- This is the lower half of a clamp that ties a drone's boom to its hub plate.
- Datum: the boom's axis, which is level. The boom is an octagonal laminate tube 25 wide, 38 high, with 7.5 mm chamfers. It may not be drilled or crushed.
- Plate: its upper face is 22 mm below the axis. Two M3 screws come up through it, 10.5 mm to each side, and reach 4 mm above that face.
- Upper half: pulled down by two M2.5 screws, 18.4 mm to each side, whose tips end 4.5 mm below the axis.
- The plate's rim is 10 mm outboard of the screws.
- Load: up to 300 N up or down in a hard landing on one leg, which levers the boom about this clamp.
- Number needed: 450 a year.

The saddle has to grip a thin tube firmly without crushing it. It is a 7 mm slice, milled to the tube's own outline, with a lug on each side. Each lug starts 0.2 mm short of the tube's centre plane. With the same on the upper half the gap is 0.4 mm: the lugs meet once the tube is gripped, and take whatever more the screws pull.

The lugs are 4.8 mm thick and tapped M2.5 right through, so no nuts are needed. The side walls are only 2 mm thick and flex as the lugs close, so I use 7075-T6 for its high yield.

Two bosses stand on the plate, each with a blind M3 hole threaded 5.3 mm deep. They lie under the tube's chamfers, where there is depth for them; 0.8 mm of metal remains beside the drill's end. Between the bosses the saddle is cut back 1.2 mm from the plate.

The part in build123d (millimetres):

```python
"""Root clamp saddle, drawn upside down: the boom's axis is the X axis, and the plate's upper face lies at z = +22."""

import math
from functools import cache
from build123d import *

TAP_DRILL = {2: 1.6, 2.5: 2.05, 3: 2.5, 6: 5}
DRILL_POINT = 118
TUBE_W, TUBE_H, TUBE_CHAMFER, TUBE_R = 25, 38, 7.5, 3
CLAMP_T, CLAMP_SIDE, CLAMP_TOP, CLAMP_BRIDGE, CLAMP_BOSS, CLAMP_R = 7, 14.5, 22, 20.8, 6.5, 1.6
LUG_END = 21
LUG_SCREW = 18.4
LUG_LOWER = 4.8
CLAMP_GAP = 0.4  # the lugs meet when the tube is gripped, and take what more the screws pull
ROOT_SCREW = 10.5
CLAMP_THREAD, CLAMP_DRILL = 5.3, 6.1
UP = (Align.CENTER, Align.CENTER, Align.MIN)


def face_at(origin, normal):
    return Location(Plane(origin, z_dir=normal))


def octagon(grow, radius=None):
    """The tube's section, grown all round."""
    with BuildSketch(mode=Mode.PRIVATE) as section:
        Rectangle(TUBE_W + 2 * grow, TUBE_H + 2 * grow)
        chamfer(section.vertices(), TUBE_CHAMFER + grow * (2 - math.sqrt(2)))
        fillet(section.vertices(), radius or TUBE_R + grow)
    return section.sketch


def point_of(d, angle=DRILL_POINT):
    """The length of a drill's point."""
    return d / 2 / math.tan(math.radians(angle / 2))


@cache
def blind_thread(size, thread, drill, point=DRILL_POINT):
    """A blind tapped hole, from z = 0 down."""
    core = TAP_DRILL[size] / 2
    with BuildPart(mode=Mode.PRIVATE) as hole:
        with BuildSketch(Plane.XZ):
            Polygon((0, 0), (0, -drill - point_of(2 * core, point)), (core, -drill), (core, -thread), (size / 2, -thread), (size / 2, 0), align=None)
        revolve(axis=Axis.Z)
    return hole.part


def clamp_outline(lug, shoulder):
    """Half a clamp, across the boom, with lugs of that thickness and shoulders of that radius."""
    low = CLAMP_GAP / 2
    side = [(LUG_END, low), (LUG_END, low + lug), (CLAMP_SIDE, low + lug), (CLAMP_SIDE, CLAMP_TOP), (CLAMP_BOSS, CLAMP_TOP), (CLAMP_BOSS - 2.5, CLAMP_BRIDGE)]
    with BuildSketch(mode=Mode.PRIVATE) as half:
        Polygon(*side, *[(-y, z) for y, z in side[::-1]], align=None)
        fillet([v for v in half.vertices() if v.Y > low + 1 and abs(v.X) < LUG_END - 1 and abs(v.X) + v.Y < CLAMP_SIDE + CLAMP_TOP - 1], CLAMP_R)
        fillet([v for v in half.vertices() if abs(v.X) + v.Y > CLAMP_SIDE + CLAMP_TOP - 1], shoulder)
        add(octagon(0), mode=Mode.SUBTRACT)
    return half.sketch


ROOT_HOLES = [((0, s * ROOT_SCREW, CLAMP_TOP), (0, 0, 1)) for s in (1, -1)]
lug = LUG_LOWER
lug_hole = 2.5
shoulder = CLAMP_R
threads = ROOT_HOLES

with BuildPart() as half:
    extrude(Plane.YZ * clamp_outline(lug, shoulder), CLAMP_T / 2, both=True)
    with GridLocations(0, 2 * LUG_SCREW, 1, 2):
        Cylinder(lug_hole / 2, 2 * lug, align=UP, mode=Mode.SUBTRACT)
    with Locations(*[face_at(*hole) for hole in threads]):
        add(blind_thread(3, CLAMP_THREAD, CLAMP_DRILL), mode=Mode.SUBTRACT)

result = half.part
```
